Sleeve that swings a worm shaft in and out of mesh by a 90 degree turn.

Datum: axis of the case's 32 mm bore; depth from the worm's middle plane. Angles run from the direction of the gearwheel, upwards, with the worm out.
- Case: bore from depth 36 to 83, flat faces at both ends; a 1 mm shim lies on the outer one, over an O-ring in the bore's widened mouth, depth 80.4 to 83, that seals on the sleeve against rain.
- Worm shaft: 11.95 mm, 5 mm off the datum axis at 105 degrees, at 15 degrees in mesh. It passes right through, pushed in from the outer end, and carries an O-ring at depth 87 that seals in the sleeve.
- Thrust bearing, 26 mm across, at depth 32; pushes outwards with 1,500 N.
- Lock plunger: 7.95 mm, fixed at 60 degrees, depth 72. Its tip is 11 mm from the axis, or 14 mm when lifted. It must hold both positions and end the swing.
- Hand lever: 8 mm rod, seated at depth 87, at 229 degrees; M4 screw 11.5 mm from the axis.
- Grease inside, rain outside. 2,000 a year.

The sleeve is turned from C45 bar and blackened; its 12 mm shaft bore is reamed 5 mm off centre.

A 37 mm flange, from depth 32 to 36, takes the bearing's thrust and passes it to the case's inner face. The journal is 31.95 mm. It has an O-ring groove at depth 41 to keep grease in, and a groove just outside the case for a wire snap ring, which stops the sleeve sliding inwards.

Two 8.1 mm holes at 60 and 150 degrees take the plunger with the worm out and in. Between them runs a track with its floor at 13.6 mm radius, where the lifted tip at 14 mm slides. The track's floor ends 8 degrees short of each hole's centre, so the hole's far wall stops the swing. The floor still lies 2.6 mm outside the shaft bore, which reaches 11 mm.

At the outer end, depth 92, an 8.1 mm slot 5 mm deep seats the lever's rod and carries its torque; the M4 thread only holds it down.

CAD program (CadQuery, mm):

```python
"""Rear eccentric.

z is the depth, x points to the gearwheel and y points down, so the brief's angles are negative here.
"""

from math import cos, radians, sin, tan
import cadquery as cq

PITCH = {3: 0.5, 4: 0.7, 5: 0.8, 6: 1, 8: 1.25, 10: 1.5}
RUN = 0.05
RAMP = 30  # at what angle a bore's mouth widens for a seal
THROW = 5
MESH_ANGLE = 15
SWING = 90
SHAFT_AT = (THROW * cos(radians(MESH_ANGLE + SWING)), THROW * sin(radians(MESH_ANGLE + SWING)))
ECC_D = 32
ECC_FLANGE = 37
ECC_IN = 32
ECC_SEAT = 36
REAR_Y = 84
ECC_NOSE = 8
SHAFT_D = 12
LOCK_Y = 72
LOCK_D = 8
LOCK_TIP = 11
TRACK_R = 13.6
TRACK_W = 8.5
TRACK_CUTTER = 12
LOCK_ANGLE = 60
LOCK_HOLES = (-LOCK_ANGLE - SWING, -LOCK_ANGLE)
TRACK = (LOCK_HOLES[0] + 8, LOCK_HOLES[1] - 8)  # it ends short of the holes, whose far walls stop the swing
LEVER_D = 8
LEVER_ANGLE = 229
LEVER_START = 8
LEVER_SCREW = 11.5
LEVER_SINK = 5
SMALL_LEAD_IN = 0.5


def polar(r, angle):
    return r * cos(radians(angle)), r * sin(radians(angle))


def tapped(m, at, depth):
    """A blind thread, with three pitches of core hole under it."""
    pitch = PITCH[m]
    thread = cq.Workplane("XY", origin=at).circle(m / 2).extrude(-depth)
    core = cq.Workplane("XY", origin=at).circle((m - pitch) / 2).extrude(-(depth + 3 * pitch))
    return thread.union(core)


def seal_groove(bore, cord, squeeze=0.2):
    """Root diameter and width of the groove in a shaft for an O-ring."""
    return bore - 2 * cord * (1 - squeeze), round(1.3 * cord, 1)


r, end = (ECC_D - RUN) / 2, REAR_Y + ECC_NOSE
outline = [
    (0, ECC_IN),
    (ECC_FLANGE / 2, ECC_IN),
    (ECC_FLANGE / 2, ECC_SEAT),
    (r, ECC_SEAT),
    (r, end - 0.5),
    (r - 0.5, end),
    (0, end),
]
sleeve = cq.Workplane("XZ").polyline(outline).close().revolve(360, (0, 0, 0), (0, 1, 0))

for z, root, width in [(ECC_SEAT + 5, *seal_groove(ECC_D, 2)), (REAR_Y + 1.1, ECC_D - 2, 2.1)]:
    groove = (
        cq.Workplane("XY", origin=(0, 0, z - width / 2))
        .circle(root / 2 + 5)
        .circle(root / 2)
        .extrude(width)
    )
    sleeve = sleeve.cut(groove)

bore = cq.Workplane("XY", origin=(SHAFT_AT[0], -SHAFT_AT[1], ECC_IN)).circle(SHAFT_D / 2).extrude(REAR_Y)
sleeve = sleeve.cut(bore)

lever_slot = (
    cq.Workplane("XY")
    .box(16, LEVER_D + 0.1, LEVER_SINK, centered=(True, True, False))
    .edges("|Z")
    .fillet(3)
    .translate((LEVER_START + 5, 0, end - LEVER_SINK))
    .rotate((0, 0, 0), (0, 0, 1), -LEVER_ANGLE)
)
sleeve = sleeve.cut(lever_slot)
sleeve = sleeve.cut(tapped(4, (*polar(LEVER_SCREW, -LEVER_ANGLE), end - LEVER_SINK), 9.5))

# A ramp that leads a seal into the bore
mouth = SHAFT_D / 2 + SMALL_LEAD_IN
length = 3 * SMALL_LEAD_IN
lead_in = cq.Solid.makeCone(
    mouth,
    mouth - length * tan(radians(RAMP)),
    length,
    cq.Vector(SHAFT_AT[0], -SHAFT_AT[1], end),
    cq.Vector(0, 0, -1),
)
sleeve = sleeve.cut(cq.Workplane(obj=lead_in))

for a in LOCK_HOLES:  # with the worm in, then out
    lock_hole = (
        cq.Workplane("YZ", origin=(LOCK_TIP - 0.2, 0, LOCK_Y))
        .circle((LOCK_D + 0.1) / 2)
        .extrude(6)
        .rotate((0, 0, 0), (0, 0, 1), a)
    )
    sleeve = sleeve.cut(lock_hole)

# the lifted plunger runs in this track
track_outer = TRACK_R + TRACK_CUTTER
track_middle = (TRACK[0] + TRACK[1]) / 2
track = (
    cq.Workplane("XY", origin=(0, 0, LOCK_Y))
    .moveTo(*polar(track_outer, TRACK[0]))
    .threePointArc(polar(track_outer, track_middle), polar(track_outer, TRACK[1]))
    .tangentArcPoint(polar(TRACK_R, TRACK[1]), relative=False)
    .threePointArc(polar(TRACK_R, track_middle), polar(TRACK_R, TRACK[0]))
    .tangentArcPoint(polar(track_outer, TRACK[0]), relative=False)
    .close()
    .extrude(TRACK_W / 2, both=True)
)
sleeve = sleeve.cut(track)

result = sleeve
```
